This coil magnetises one pole of the exciter, the small generator that feeds the alternator's main field. Ten poles point inward from a closed ring, 36 degrees apart. Measured from the shaft's axis, the ring's bore lies at 153 mm. Each pole is 36 mm wide and 35 mm long along the shaft, and ends in a fixed shoe 54 mm wide, whose back lies at 118 mm. Pole and shoe carry 0.15 mm of epoxy.

The coil must give 750 ampere-turns at 3 A in continuous duty; all ten are in series. Keep at least 8 mm of air between neighbouring coils. Beyond each end of the pole 30 mm is free. The ring sits in a cup that is open to the alternator's cooling air at one end only, and the engine shakes the whole machine. We need 3,000 a year.

750 ampere-turns at 3 A take 250 turns. In 1.0 mm enamelled copper wire that is 3 / 0.785 = 3.8 A/mm2, which is modest even where little air moves.

The coil is wound in place. An opening that fits the coated pole, 35.3 x 36.3 mm, could never pass over the 54 mm shoe. Impregnation then bonds the turns against vibration.

The winding is 28 mm high and 14.85 mm thick, or 416 mm2. On a square grid 250 wires take 250 mm2, so enamel and uneven layers have room. Outside it measures 65 x 66 mm. Its corners have a radius of 15 mm, because the wire keeps the same build as it turns round the pole.

Neighbouring coils stay 10 mm apart at the shoes. The ring's bore curves in toward the coil's sides, and this height still leaves 3 mm there.

The model, in CadQuery:

```python
"""Exciter coil."""

import cadquery as cq

EXCITER_L = 35
EXCITER_POLE_W = 36
EPOXY_T = 0.15  # the exciter's cores are insulated by a fused coat


def make_exciter_coil():
    """About its pole, with room for the pole's epoxy on every side; z points outward to the ring, from the shoe's coated back, 118.15 mm from the shaft's axis"""
    coil = (
        cq.Workplane("XY")
        .rect(EXCITER_L + 30, EXCITER_POLE_W + 30)
        .extrude(28)
        .edges("|Z")
        .fillet(15)
    )
    pole = (
        cq.Workplane("XY")
        .rect(EXCITER_L + 2 * EPOXY_T, EXCITER_POLE_W + 2 * EPOXY_T)
        .extrude(28)
        .edges("|Z")
        .fillet(EPOXY_T)
    )
    return coil.cut(pole)


result = make_exciter_coil()
```
